A lift cylinder stands upright beside a mast rail, fixed at its foot. Near its top it needs a holder that keeps it from swaying away from the rail, yet lets it be taken out sideways.

The barrel is 55 mm across. Its axis is 32 mm from the rail's flat back. The rail has two M8 threads, 45 mm apart in height and 55 mm to one side of the axis, in a 16 mm wall. Beyond the barrel there is room to 38 mm from the axis.

Allow 0.5 kN sideways, about 2 % of the thrust. The barrel stretches a little under pressure and must not be gripped. Each truck has two, which makes 400 a year.

With only 38 mm from the axis to the outer limit and a barrel of 27.5 mm radius, a thin band is the obvious form. The strap is S235 sheet, 4 mm thick and 85 mm high, laser cut and bent into a hook. Its outside reaches 31.8 mm from the axis.

It leaves 0.3 mm on three sides of the barrel, so it stops sway without gripping. The foot lies flat on the rail and takes both M8 screws from outside; with them out, the strap lifts off and the cylinder follows. The free end stops 12 mm short of the rail, so only the foot touches it.

If the foot bends at the screws, 0.5 kN gives 500 × 55 / 173 = 159 MPa beside the two holes, about two thirds of the yield stress. The holes are 10 mm, to take up the tolerance between cylinder and rail.

The model, in CadQuery:

```python
"""Cylinder strap. Hooks round the barrel; its foot is screwed to the rail's back."""

import cadquery as cq

CLEAR = {3: 3.4, 4: 4.5, 5: 5.5, 6: 6.6, 8: 9, 10: 11, 12: 13.5, 16: 17.5, 22: 22.5}
OUTER_Y = 330
RAM_AT = (505, 362)
BARREL_D = 55
STRAP_H = 85
STRAP_T = 4

STRAP_SCREWS = [(55, 20), (55, STRAP_H - 20)]  # from the cylinder's axis and the strap's lower edge

reach, rail = BARREL_D / 2 + 0.3 + STRAP_T, OUTER_Y - RAM_AT[1]
inner = reach - STRAP_T

strap = (
    cq.Workplane("XY")
    .moveTo(72, rail + STRAP_T)
    .lineTo(reach + 6, rail + STRAP_T)
    .tangentArcPoint((-6, 6))
    .lineTo(reach, reach - 10)
    .tangentArcPoint((-10, 10))
    .lineTo(-reach + 10, reach)
    .tangentArcPoint((-10, -10))
    .lineTo(-reach, rail + 12)
    .lineTo(-inner, rail + 12)
    .lineTo(-inner, inner - 6)
    .tangentArcPoint((6, 6))
    .lineTo(inner - 6, inner)
    .tangentArcPoint((6, -6))
    .lineTo(inner, rail + 10)
    .tangentArcPoint((10, -10))
    .lineTo(72, rail)
    .close()
    .extrude(STRAP_H)
)

screw_holes = (
    cq.Workplane("XZ", origin=(0, rail + STRAP_T, 0))
    .pushPoints(STRAP_SCREWS)
    .circle((CLEAR[8] + 1) / 2)
    .extrude(STRAP_T)
)

result = strap.cut(screw_holes)
```
